- The joint between a drone's upright leg and the skid that it stands on.
- Datum: the point where the two axes cross at right angles.
- Skid: 16 mm tube, 390 mm long, running through unbroken fore and aft, with its middle at the datum.
- Leg: 20 mm tube rising from 10 mm above the datum.
- The ground is 46 mm below. A cargo box passes 26 mm inboard of the leg's axis and needs 10 mm of air.
- A hard landing puts 280 N up the leg, or 140 N up on one foot, 201 mm along the skid.
- Permanent joints are acceptable.
- Wet platforms and grit; 400 a year.

One foot landing first puts 140 N x 201 mm = 28 N m through this joint, so both tubes need long sockets.

The skid's sleeve is 56 mm long with a 1.9 mm wall and a 16.2 mm bore right through; the tube stays whole and carries its own bending. The leg's socket is 28 mm deep, 20.2 mm inside and 26 mm outside. The moment gives about 26 MPa in that ring, around half the strength of sintered PA12. This is to be load-tested.

A cone blends the wide socket into the narrow sleeve, but only at the sides. Fore and aft, where the one-foot moment turns the corner, a sharp square corner between the socket and the sleeve's crest can more than double the 26 MPa to over 52 MPa, past the roughly 48 MPa that sintered PA12 bears. So the sleeve's round bends up into the socket there, on a 6 mm radius; that cuts the peak to about 1.4 x 26 = 36 MPa. About 2 mm of nylon separates the leg's end from the skid.

The 0.2 mm clearance takes glue, and each mouth is countersunk to guide the tube in. The socket reaches 13 mm inboard, which leaves the box 13 mm. Sintering needs no mould for 400 a year.

The model, in build123d:

```python
"""Skid tee."""

from build123d import *

PRINT_GAP = 0.2
LEG_D = 20
SKID_D = 16
LEG_FOOT = 10
LEG_SOCKET = 26
FITTING_WALL = 2
TEE_L = 56
TEE_H = 38
BEND_R, BEND_SINK = 6, 0.1  # the bends start and end just under the skin, where they merge cleanly


def outline(points, radius=0):
    with BuildSketch() as sketch:
        Polygon(*points, align=None)
        if radius:
            fillet(sketch.vertices(), radius)
    face = sketch.sketch.face()
    return face if face.normal_at().Z > 0 else -face


def lathe_section(points):
    """Half a section (radius, z), to be revolved about z."""
    return Plane.XZ * outline(points)


def facing(at, way):
    """A place whose z points that way."""
    return Location(Plane(at, z_dir=way))


with BuildPart() as tee:
    Cylinder(SKID_D / 2 + FITTING_WALL, TEE_L, rotation=(90, 0, 0))
    chamfer(tee.edges().filter_by(GeomType.CIRCLE), 0.8)
    revolve(lathe_section([(0, -3), (SKID_D / 2, -3), (LEG_SOCKET / 2, LEG_FOOT - 2), (LEG_SOCKET / 2, TEE_H), (0, TEE_H)]))
    bend = SKID_D / 2 + FITTING_WALL - BEND_SINK
    for s in (-1, 1):  # fore and aft, the sleeve's round bends up into the socket
        y = s * (LEG_SOCKET / 2 - BEND_SINK + BEND_R)
        with BuildSketch(Plane((0, y, 0), x_dir=(0, 0, -1), z_dir=(0, -s, 0))):
            Circle(bend)
        revolve(axis=Axis((0, y, bend + BEND_R), (-s, 0, 0)), revolution_arc=90)
    with Locations(*[facing((0, s * TEE_L / 2, 0), (0, s, 0)) for s in (-1, 1)]):
        CounterSinkHole((SKID_D + PRINT_GAP) / 2, SKID_D / 2 + 0.4, TEE_L / 2, 90)
    with Locations((0, 0, TEE_H)):
        CounterSinkHole((LEG_D + PRINT_GAP) / 2, LEG_D / 2 + 0.7, TEE_H - LEG_FOOT, 90)

result = tee.part
```
